Six battery packs stand in windows of a flat ring inside a dry pressure hull. After surfacing the hull lies on its side, so each pack needs holding down.

Datum: the ring's top face, at the pack's centre; x points outward, y across.
- The pack weighs 2.65 kg and rises 35 mm above the ring.
- In the middle it is 134.4 mm wide across y. A wider row of cells begins at x = 12.
- A foam pad, 128 × 20 mm and 6 thick, goes between the pack and this part and should be squeezed to 4.
- M4 threads in the ring lie at y = ±82, reached from above.
- Worst load: the pack hanging upside down with its weight doubled, 52 N.
- The hull has little lift to spare, so keep the part light.
- Packs are changed after every deployment.
- 60 a year.

A hat-shaped strip does this with two screws. I laser-cut it from 2 mm aluminium 5052, which takes tight bends, and fold it four times at an inside radius of 2 mm.

The inside height is 39 mm: 35 of pack and 4 of squeezed foam. The legs stand 136 apart inside, which leaves 0.8 mm on each side of the pack. The width is 22, because the wider cell row starts 12 mm from the middle and the strap's edge has to stay clear of it.

The feet run out to y = ±91 and have 4.5 mm holes at ±82.

With 52 N spread along the crown, bending is 52 × 136 / 8 / (22 × 2² / 6) = 60 MPa. The sheet yields at about 195.

The model, in FreeCAD:

```python
"""Pack strap."""

import FreeCAD as App
import Part
from FreeCAD import Vector

CLEAR = {2.5: 2.9, 3: 3.4, 4: 4.5, 5: 5.5, 6: 6.6, 8: 9, 12: 13.5, 16: 17.5}
CENTRE_Z = 366
LUG_Z = 23
MOUNT_T = 5
MOUNT_Z = 264
MOUNT_TOP = MOUNT_Z + MOUNT_T
UPPER_T = 4
UPPER_Z = CENTRE_Z - LUG_Z
UPPER_TOP = UPPER_Z + UPPER_T
PACK_H = 115
PACK_SINK = 2
PAD_T = 6
PAD_SQUEEZE = 2
HOOP_W, HOOP_T, HOOP_BEND, HOOP_IN, HOOP_OUT, HOOP_HOLE_Y = 22, 2, 2, 68, 91, 82
PACK_TOP = MOUNT_TOP - PACK_SINK + PACK_H
HOOP_H = PACK_TOP + PAD_T - PAD_SQUEEZE - UPPER_TOP


def make_pack_strap():
    # Half of the section (y, z), from the outer top corner round the foot to the inner top corner
    half = [
        (HOOP_IN + HOOP_T, HOOP_H + HOOP_T),
        (HOOP_IN + HOOP_T, HOOP_T),
        (HOOP_OUT, HOOP_T),
        (HOOP_OUT, 0),
        (HOOP_IN, 0),
        (HOOP_IN, HOOP_H),
    ]
    section = half + [(-y, z) for y, z in reversed(half)]
    points = [Vector(-HOOP_W / 2, y, z) for y, z in section]
    strap = Part.Face(Part.makePolygon(points + points[:1])).extrude(Vector(HOOP_W, 0, 0))

    # Inside and outside of the bends
    rounds = {
        HOOP_BEND: [(HOOP_IN, HOOP_H), (HOOP_IN + HOOP_T, HOOP_T)],
        HOOP_BEND + HOOP_T: [(HOOP_IN + HOOP_T, HOOP_H + HOOP_T), (HOOP_IN, 0)],
    }
    for radius, corners in rounds.items():
        middles = [Vector(0, side * y, z) for y, z in corners for side in (-1, 1)]
        edges = [e for e in strap.Edges
                 if abs(e.Length - HOOP_W) < 1e-4
                 and any(e.CenterOfMass.distanceToPoint(m) < 1e-4 for m in middles)]
        strap = strap.makeFillet(radius, edges)

    for y in (-HOOP_HOLE_Y, HOOP_HOLE_Y):
        strap = strap.cut(Part.makeCylinder(CLEAR[4] / 2, HOOP_T + 2, Vector(0, y, -1)))
    return strap


result = make_pack_strap()
Part.show(result)
```
